A 10 mm piston rod leaves its 20 mm barrel through this cover, which must centre the rod, seal it at 10 bar and stop a rubber pad landing with 1.1 kN. With the inner face of the retaining 22 × 1 circlip as datum, the barrel's mouth is 22 mm wide to 0.8 mm inward, then narrows over a 30° ramp to a 21 mm seat; air enters the seat from 10.2 mm on, and the 19 mm pad lands at 11 mm. It houses a wrapped bush 10 × 12 × 6, a rod seal 10 × 14 × 2.8 whose wiper lip reaches 1.2 mm beyond its heel, and an 18 × 1.5 O-ring. The yearly need is 4,000.

Bush, seal and outer rim must share one axis, so the rim, bush seat and seal groove are turned in one chucking, from 6061-T6 bar that is then anodised. The rim is 20.95 mm in the 21 mm seat, close enough to centre the rod.

The 11 mm length is used in order. A 12 mm mouth, 1 mm deep, gives the wiper lip room; the 14 mm seal groove follows, 3.2 mm wide; then comes a 0.8 mm land, and the last 6 mm are the bush seat. The bush enters from the pressure side, where the seal can't obstruct it.

Outside, the O-ring groove lies over the seal groove with 2.3 mm of metal between them. The rim ends at 8 mm and a 19 mm nose continues to the pad, so air can pass around it.

The model, in build123d:

```python
"""Front cover."""

import math
from build123d import *

STROKE = 30
EDGE_BREAK, LEAD_IN = 0.3, 0.5  # chamfers on edges, and on mouths and ends that go together
SEAL_RAMP = 30  # degrees, where a seal has to pass
BODY_L = 71
CLIP_BORE, CLIP_BORE_DEPTH = 22, 3.3  # wider than a cover's O-ring, which passes the circlip groove without touching
COVER_SEAT = 21
CLIP_EDGE = 1.5
PISTON_GAP = 3
PISTON_WALL, PISTON_FLANGE = 0.8, 1.5  # behind and before the seal
CUP_GROOVE = 3
PAD_T = 2.5
FRONT_COVER_FIT = 0.05
FLANGE_FIT = 0.15  # the flange lies between the circlip and the cone that leads into the seat
COVER_END_PLAY = 0.15  # lets the circlip spring home
COVER_NOSE = 19
REAR_COVER_L = 6.4
FRONT_RIM_L = 8
ORING_ROOT, ORING_GROOVE, ORING_LAND = 18.6, 2, 2.4  # 20 % squeeze
ROD_PASSAGE, WIPER_MOUTH, SEAL_LAND = 10.4, 12, 1
ROD_SEAL_D = 14
ROD_SEAL_GROOVE = 3.2
ROD_BUSH_D, ROD_BUSH_L = 12, 6  # wrapped bush 10 x 12 x 6 in an H7 seat
CLIP_T = 1
COVER_X = CLIP_EDGE + CLIP_T  # a cover's outer face, from the body's end
WALL_Z = PISTON_GAP / 2  # a half's inner face, from the piston's middle
CUP_Z = WALL_Z + PISTON_WALL  # a seal's heel, likewise
PAD_Z = CUP_Z + CUP_GROOVE + PISTON_FLANGE  # a pad's back, likewise
PISTON_X = COVER_X + REAR_COVER_L + PAD_T + PAD_Z
FRONT_COVER_L = BODY_L - COVER_X - (PISTON_X + PAD_Z + PAD_T + STROKE)
RAMP = 1 / math.tan(math.radians(SEAL_RAMP))  # a ramp's length for each mm that it rises
FLANGE_D = CLIP_BORE - FLANGE_FIT
FLANGE_L = CLIP_BORE_DEPTH + FLANGE_FIT / 2 * RAMP - COVER_END_PLAY - COVER_X
UP = (Align.CENTER, Align.CENTER, Align.MIN)


def turned(*outline):
    """The solid that an outline of (radius, z) sweeps about Z."""
    with BuildPart() as solid:
        with BuildSketch(Plane.XZ):
            with BuildLine():
                Polyline(*outline, close=True)
            make_face()
        revolve(axis=Axis.Z)
    return solid.part


def recess(d, depth, chamfer_by):
    """A flat-bottomed hole with a chamfered mouth, from z = 0 down."""
    return turned((0, 0), (d / 2 + chamfer_by, 0), (d / 2, -chamfer_by), (d / 2, -depth), (0, -depth))


def cover_blank(length, rim_length, fit):
    """A cover's outside: the flange with its cone, the rim with its O-ring groove, and the nose that the pad lands on."""
    flange, rim, root, nose = FLANGE_D / 2, (COVER_SEAT - fit) / 2, ORING_ROOT / 2, COVER_NOSE / 2
    groove_end = ORING_LAND + ORING_GROOVE
    return turned((0, 0), (flange, 0), (flange, FLANGE_L), (rim, FLANGE_L + (flange - rim) * RAMP),
                  (rim, ORING_LAND), (root, ORING_LAND), (root, groove_end), (rim, groove_end),
                  (rim, rim_length - LEAD_IN), (rim - EDGE_BREAK / 2, rim_length), (nose, rim_length),
                  (nose, length - EDGE_BREAK), (nose - EDGE_BREAK, length), (0, length))


with BuildPart() as cover:
    add(cover_blank(FRONT_COVER_L, FRONT_RIM_L, FRONT_COVER_FIT))
    Hole(ROD_PASSAGE / 2)
    with Locations((0, 0, FRONT_COVER_L)):
        add(recess(ROD_BUSH_D, ROD_BUSH_L, EDGE_BREAK), mode=Mode.SUBTRACT)
    with Locations((0, 0, SEAL_LAND)):
        Cylinder(ROD_SEAL_D / 2, ROD_SEAL_GROOVE, align=UP, mode=Mode.SUBTRACT)
    with Locations(Plane.XY.reverse()):
        add(recess(WIPER_MOUTH, SEAL_LAND, EDGE_BREAK), mode=Mode.SUBTRACT)

result = cover.part
```
